Lower half of a robotic mower's front beam, which rides on two casters and meets obstacles first. Origin: blade axis on the lawn, y rearward, z up.

- Caster stems, 6 mm, at (±109.5, -164), in flanged bushes: 10 mm outside, flanges 14 x 2, outer faces at z 86 and 131.
- Neck: a 63 x 37 plate, centred at z 128, clamps the 1.6 mm flange of a rubber bellows on the rear face at y -170. M3 screws at x ±27, z 119 and 137. The plate's hub, 19 mm across, holds the shaft that the beam slides and rocks on, and reaches in to y -180; two bosses, 9 mm across, at x ±18 reach in to y -174. Leads pass below them.
- Charging strips, 6 x 1, loop under the nose at x ±27, lowest at z 70.8, and enter at y -183.
- Upright coils, 14 x 18, at (±52, -172), near the ground.
- Sensor boards at (±91, -167), undersides at z 131, each on two screws 19 mm apart. Each reads a magnet on its stem, which drops when the nose is lifted.
- Tongue, a 2.4 mm plate that shields the bellows from below: flat under the floor, on 2.9 mm screws at (±31, -173.3).
- Cover joint at z 142.

The casters swing round below z 80, so only the middle 80 mm may hang lower. One caster can carry 30 N; a collision may reach 270 N. Rain, sun, hose.

The brief describes a wide tray with many seats, so it is one ASA moulding with 2.5 mm walls; ASA stands sun and knocks. The floor lies at z 98, above the casters. Only a chin about 72 mm wide drops to z 74, between them, and carries the charging strips. Saddles under it back the strips against the dock's push.

Each stem has a tube from z 86 to 129. Its bore is cored small and reamed to 9.95 mm right through, so both bushes are pressed in line. Inside, the tubes end 28.5 mm above the floor, so water creeping up a stem does not run straight in.

The rear wall is about 4 mm thick at the neck, and its screw bosses stand 1.6 mm proud through the rubber. Together they hold a 5.7 mm threaded insert. A raised bead bites into the rubber round the lead window.

The coils sit in round pods that reach down to z 81. Seven wells let screws up into the cover from below, so none shows on top. In front, a solid pad takes the head-on collisions. With the wall behind it, it is about 5 mm thick, twice the other walls, so its face may sink as it cools. Only the middle of its foot has pockets, two of them, 1.5 mm deep, with 2.2 mm of wall behind. Two more at x ±21 would leave 0.1 mm or less there, which cannot be moulded, so the foot's ends stay solid.

CAD program (CadQuery, mm):

```python
"""Beam body."""

import math
import cadquery as cq

WALL = 2.5
DRAFT = math.tan(math.radians(0.6))  # least taper of a moulded face, mm a mm
SMALL_PILOT = 2.4
SMALL_CLEAR = 3.4
SMALL_BOSS = 6.4
BEAM_Z = 98
BEAM_SEAM = 142
CHIN_Z = 74
BEAM = [(0, -212, 110), (28.5, -206, 3), (38, -196, 3), (86, -190, 200), (130, -171, 6), (132, -136, 6), (84, -149.5, 150), (41, -156, 3), (37, -170, 3)]
PAD_Y, PAD_Z, PAD_FOOT_W, PAD_TOP_W = -214, 128, 56, 50
CHIN = [(0, -205, 150), (29.5, -201.5, 3), (35, -195, 4), (36, -177, 3)]
TONGUE_SCREW = (31, -173.3)
COIL_POD, COIL_POD_D, COIL_POD_Z = (52, -172), 20, 81
BEAM_SCREWS, NOSE_SCREW, BEAM_BOSS_Z, BEAM_WELL_D = [(123.4, -166), (119.5, -151), (43, -183.8)], (0, -188), 139, 6.6
CONTACT_X = 27
CONTACT_W = 6
CONTACT_T = 1
CONTACT_FRONT = -203
CONTACT_REAR = -183
CONTACT_SAG = 3.2
SADDLE_Z, NOSE_RING_D = CHIN_Z - CONTACT_SAG + CONTACT_T, 13.4
NECK_Z, NECK_W, NECK_H, NECK_R = 128, 64, 38, 8
NECK_FRONT = -170
BELLOWS_T = 1.6
NECK_SCREWS = (54, 18)
NECK_BOSS = 6.4
NECK_WINDOW = (47, 28, 4, 0, -3)  # width, height, corner, centre
STEM_X = 109.5
STEM_Y = -164
STEM_POD_D = 18
STEM_POD_Z = 86
STEM_TUBE_Z = 129
STEM_BORE = 9.95
HALL_HOLES = (9.5, 2)
LIFT_BOARD_Z, LIFT_REACH, LIFT_TURN = 131, 18.5, 8  # the field rises from 2 to 15 mT as the stem drops
LIFT_CORE_Z = 117  # the lift boards' posts are cored from below up to here


def pairs(points):
    """Each point and its twin on the right side."""
    return [(s * x, *rest) for x, *rest in points for s in (1, -1)]


def both(half):
    """The whole outline, counter-clockwise, from its +x half."""
    return [*half, *((-x, y, r) for x, y, r in reversed(half) if x)]


def oblong(width, height, radius, x=0, y=0):
    return [(x + sx * width / 2, y + sy * height / 2, radius) for sx, sy in ((1, -1), (1, 1), (-1, 1), (-1, -1))]


def corners(outline, inset):
    """Each corner of an outline that is drawn in by inset: its radius, and the start, middle and end of its arc."""
    for before, (x, y, radius), after in zip([outline[-1], *outline], outline, [*outline[1:], outline[0]]):
        into = cq.Vector(x - before[0], y - before[1]).normalized()
        out = cq.Vector(after[0] - x, after[1] - y).normalized()
        turn = math.atan2(into.cross(out).z, into.dot(out))
        side = math.copysign(1, turn)
        inward = cq.Vector(-(into + out).y, (into + out).x).normalized()
        tip = cq.Vector(x, y) + inward * (inset / math.cos(turn / 2))
        radius = max(radius - side * inset, 0.8) if radius else 0
        leg = radius * math.tan(abs(turn) / 2)
        arc = (tip - into * leg, tip + inward * (side * radius * (1 / math.cos(turn / 2) - 1)), tip + out * leg)
        yield radius, [(p.x, p.y) for p in arc]


def sketch(outline, z=0, inset=0, on="XY"):
    """The wire of an outline with rounded corners, drawn in by inset, at height z over a plane."""
    rounded = list(corners(outline, inset))
    path = cq.Workplane(on).workplane(offset=z).moveTo(*rounded[0][1][0])
    for (radius, (_, middle, end)), (_, following) in zip(rounded, [*rounded[1:], rounded[0]]):
        if radius:
            path = path.threePointArc(middle, end)
        path = path.lineTo(*following[0])
    return path.wire().val()


def levels(outline, *steps, on="XY"):
    """Sketches of one outline for a drafted loft: each step is (height, inset)."""
    return [sketch(outline, z, inset, on) for z, inset in steps]


def lofted(sketches):
    return cq.Workplane(obj=cq.Solid.makeLoft(sketches, True))


def pins(points, root, tip, d):
    """Moulded bosses or core pins: d across at the tip, and drafted toward the root."""
    wide = d + 2 * DRAFT * abs(tip - root)
    cone = cq.Solid.makeCone(wide / 2, d / 2, abs(tip - root), cq.Vector(0, 0, root), cq.Vector(0, 0, math.copysign(1, tip - root)))
    return cq.Workplane("XY").pushPoints(points).eachpoint(lambda loc: cone.moved(loc))


def bores(points, mouth, end, d):
    """Cored holes that are d across at the mouth."""
    return pins(points, mouth, end, d - 2 * DRAFT * abs(end - mouth))


def rods(points, start, end, d):
    return cq.Workplane("XY").workplane(offset=start).pushPoints(points).circle(d / 2).extrude(end - start)


NECK = cq.Plane((0, 0, NECK_Z), (1, 0, 0), (0, -1, 0))  # z forward along the beam's shaft, y up
LIFT_BOARD_AT = (STEM_X - LIFT_REACH * math.cos(math.radians(LIFT_TURN)), STEM_Y - LIFT_REACH * math.sin(math.radians(LIFT_TURN)))
LIFT_BOARDS = [cq.Location(cq.Vector(s * LIFT_BOARD_AT[0], LIFT_BOARD_AT[1], LIFT_BOARD_Z), cq.Vector(0, 0, 1), s * (90 + LIFT_TURN)) for s in (1, -1)]
LIFT_SCREWS = [(board * cq.Location(cq.Vector(*hole, 0))).toTuple()[0][:2] for board in LIFT_BOARDS for hole in pairs([HALL_HOLES])]
BEAM_WELLS = [*((x, y, BEAM_Z) for x, y in pairs(BEAM_SCREWS)), (*NOSE_SCREW, CHIN_Z)]


def beam_form(inset):
    """The beam's lower body with its chin and coil pods, drawn in by inset."""
    beam = lofted(levels(both(BEAM), (BEAM_Z + inset, inset + 1.6), (BEAM_Z + inset + 1, inset + 0.8), (BEAM_SEAM + inset / 2, inset)))
    chin = lofted(levels(both(CHIN), (CHIN_Z + inset, inset + 2.2), (CHIN_Z + inset + 1.5, inset + 0.8), (BEAM_Z + inset + 0.5, inset)))
    pods = bores(pairs([COIL_POD]), BEAM_Z + inset + 0.5, COIL_POD_Z + inset, COIL_POD_D - 2 * inset)
    return beam.union(chin).union(pods)


def neck_pad():
    """The rear wall is thicker where the neck is screwed on."""
    return lofted(levels(oblong(NECK_W + 8, 4.6, 0, 0, NECK_FRONT - 1.8), (BEAM_Z, -0.5), (BEAM_SEAM + 2, 0)))


def pad_outline(width):
    return both([(0, PAD_Y, 2 * width), (width / 2 - 0.5, PAD_Y + width / 10, 2), (width / 2, PAD_Y + 10, 0)])


def make_beam_body():
    fittings = neck_pad().union(pins(pairs([(STEM_X, STEM_Y)]), BEAM_Z, STEM_TUBE_Z, 13.4))
    for x, y, root in BEAM_WELLS[2:]:
        fittings = fittings.union(pins([(x, y)], root, BEAM_BOSS_Z, BEAM_WELL_D + 2.6))
    for x, y in pairs(BEAM_SCREWS[:1]):  # the corner wells are joined to both walls
        on = cq.Plane((x, y, 0), (math.copysign(1, x), 0.15, 0), (0, 0, 1))
        fittings = fittings.union(lofted(levels(oblong(16, 16, 4.6, 3.4, -math.copysign(3.4, x)), (BEAM_Z, -0.45), (BEAM_BOSS_Z, 0), on=on)))
    fittings = fittings.union(pins(LIFT_SCREWS, BEAM_Z, LIFT_BOARD_Z, SMALL_BOSS - 0.6))
    fittings = fittings.union(pins(pairs([TONGUE_SCREW]), BEAM_Z, BEAM_Z + 11, SMALL_BOSS))
    room = beam_form(WALL).cut(fittings)

    pad = lofted([sketch(pad_outline(width), z, inset) for width, z, inset in ((PAD_FOOT_W, BEAM_Z - 1.5, 0.45), (PAD_FOOT_W, BEAM_Z + 0.1, 0.35), (PAD_TOP_W, PAD_Z - 2.5, 0), (PAD_TOP_W - 1, PAD_Z - 0.8, 0.3), (PAD_TOP_W - 3, PAD_Z, 1.2))])
    # pockets under the middle of the pad; farther out they would break through the foot's rear edge
    pockets = (
        cq.Workplane("XY")
        .workplane(offset=BEAM_Z - 1.5)
        .pushPoints([(x, -208.2 + x * x / 180) for x in (-7, 7)])
        .rect(12, 2.6)
        .extrude(1.5)
    )
    body = beam_form(0).union(pad).cut(pockets)
    body = body.union(bores(pairs([(STEM_X, STEM_Y)]), BEAM_Z + 1, STEM_POD_Z, STEM_POD_D))

    seat = BEAM_SEAM - NECK_Z + NECK_H / 2 + 3
    body = body.union(
        cq.Workplane(NECK)
        .workplane(offset=-NECK_FRONT)
        .center(0, BEAM_SEAM - NECK_Z - seat / 2)
        .rect(NECK_W + 3, seat)
        .extrude(1.5)
    )  # flat seat of the bellows
    body = body.union(
        cq.Workplane(NECK)
        .workplane(offset=-NECK_FRONT - BELLOWS_T)
        .rarray(*NECK_SCREWS, 2, 2)
        .circle(NECK_BOSS / 2)
        .extrude(1 + BELLOWS_T)
    )
    bead = both([(NECK_W / 2 - 0.5, 0.6 - NECK_H / 2, NECK_R - 0.5), (NECK_W / 2 - 0.5, BEAM_SEAM - NECK_Z - 0.4, 4.5)])  # bites into the bellows' flange
    body = body.union(
        lofted(levels(bead, (-NECK_FRONT, 0), (-NECK_FRONT - 0.4, 0.1), on=NECK))
        .cut(lofted(levels(bead, (-NECK_FRONT, 1), (-NECK_FRONT - 0.4, 0.9), on=NECK)))
    )

    body = body.union(pins([NOSE_SCREW], CHIN_Z + 1, SADDLE_Z, NOSE_RING_D))
    for x, y in pairs([(CONTACT_X, (CONTACT_FRONT + CONTACT_REAR) / 2 + 0.5)]):  # saddles take the dock's push
        body = body.union(lofted(levels(oblong(2.4, 10, 0, x, y), (SADDLE_Z, 0), (CHIN_Z + 1, -0.1))))

    contact_slots = (
        cq.Workplane("XY")
        .workplane(offset=CHIN_Z)
        .pushPoints(pairs([(CONTACT_X, CONTACT_REAR)]))
        .rect(CONTACT_W + 0.25, CONTACT_T + 0.25)
        .extrude(WALL)
    )
    return body.cut(room).cut(beam_holes()).cut(contact_slots)


def beam_holes():
    """The beam's holes."""
    holes = lofted(levels(oblong(*NECK_WINDOW), (-NECK_FRONT - 1, -0.1), (5.5 - NECK_FRONT, 0), on=NECK))
    holes.add(cq.Workplane(NECK).workplane(offset=-NECK_FRONT - 2).rarray(*NECK_SCREWS, 2, 2).circle(4 / 2).extrude(7.5))
    holes.add(bores(pairs([TONGUE_SCREW]), BEAM_Z, BEAM_Z + 8.5, SMALL_PILOT))
    holes.add(bores(LIFT_SCREWS, LIFT_BOARD_Z, LIFT_CORE_Z + 2, SMALL_PILOT))
    holes.add(bores(LIFT_SCREWS, BEAM_Z, LIFT_CORE_Z, SMALL_PILOT))
    stems = pairs([(STEM_X, STEM_Y)])
    holes.add(rods(stems, STEM_POD_Z, STEM_POD_Z + 2, 14.4))
    holes.add(rods(stems, STEM_POD_Z, STEM_TUBE_Z, STEM_BORE))  # reamed, for both bushes in line; the tube stands above the floor, and the beam breathes through it
    for x, y, root in BEAM_WELLS:
        holes.add(pins([(x, y)], root - 3, BEAM_BOSS_Z - WALL, BEAM_WELL_D - 0.4))
        holes.add(rods([(x, y)], BEAM_BOSS_Z - 3, BEAM_BOSS_Z, SMALL_CLEAR))
    return holes


result = make_beam_body()
```
